A thin plastic hood covers two motors on a turning robot joint. It slips over a cast wall, and its sides must be screwed to that wall at three places. This part makes the corner between wall and hood.

- Wall: flat, with one M5 thread for a 20 mm screw, which needs 8 mm of engagement.
- Hood: 3 mm thick, its sides leaning 1° inward as they leave the wall, with a 5.5 mm hole 6 mm above the wall. An M5 × 12 screw comes in from outside.
- The wall's thread lies 10.2 mm in from the hood's inner face, taken at the wall, and 16 mm along the wall from the hood's hole.
- The hood must slip on without scraping.
- Load: a hood of about 1 kg, and a person leaning on it with 200 N.
- The hood comes off for service, so the thread is used many times.
- 180 a year.

The part is a small block with two crossing directions of screw. Aluminium 6061 flat bar, sawn, drilled and tapped, is enough for 200 N and needs no tool.

The screw into the wall is 20 mm long and needs 8 mm of thread, so the block is 12 mm high. That also puts the hood's screw, 6 mm up, in the middle of its height. The block is 32 mm long: the two holes sit 8 mm to either side of its middle, and their edges stay more than 10 mm apart.

It is 19 mm deep, and the M5 thread runs right through, so chips fall out and a screw can't bottom. The hood's screw draws the thin plastic in to the seat and engages more than 8 mm, which suits a thread in aluminium that is opened at each service. The hole for the wall's screw is in the middle, 9.5 mm behind the seat, so the seat stands 0.7 mm inside the hood's wall at its foot. Over the block's 12 mm of height the hood leans in by 0.21 mm. That leaves 0.49 mm at the top, more than the 0.25 mm that the block can shift on its screw. A block 20 mm deep would have only 0.2 mm at the foot and none at the top edge, and the hood would scrape there. An off-centre hole in it would not do: the block goes on either way round, and turned round it would stand in the hood's way.

The part in FreeCAD (millimetres):

```python
"""Hood block."""

import FreeCAD as App
import Part
from FreeCAD import Vector

CLEAR = {2.5: 2.9, 3: 3.4, 4: 4.5, 5: 5.5, 6: 6.6, 8: 9, 10: 11, 12: 13.5, 16: 17.5}
X = Vector(1, 0, 0)
HOOD_BLOCK = (19, 32, 12)


def make_hood_block():
    """The origin lies on the wall, at the foot of the face that bears the hood."""
    width, length, height = HOOD_BLOCK
    m = 5
    lug = Part.makeBox(width, length, height, Vector(-width, -length / 2, 0))
    clearance = Part.makeCylinder(CLEAR[m] / 2, height, Vector(-width / 2, -8, 0))
    tapped = Part.makeCylinder(m / 2, width, Vector(-width, 8, height / 2), X)
    return lug.cut([clearance, tapped])


result = make_hood_block()
Part.show(result)
```
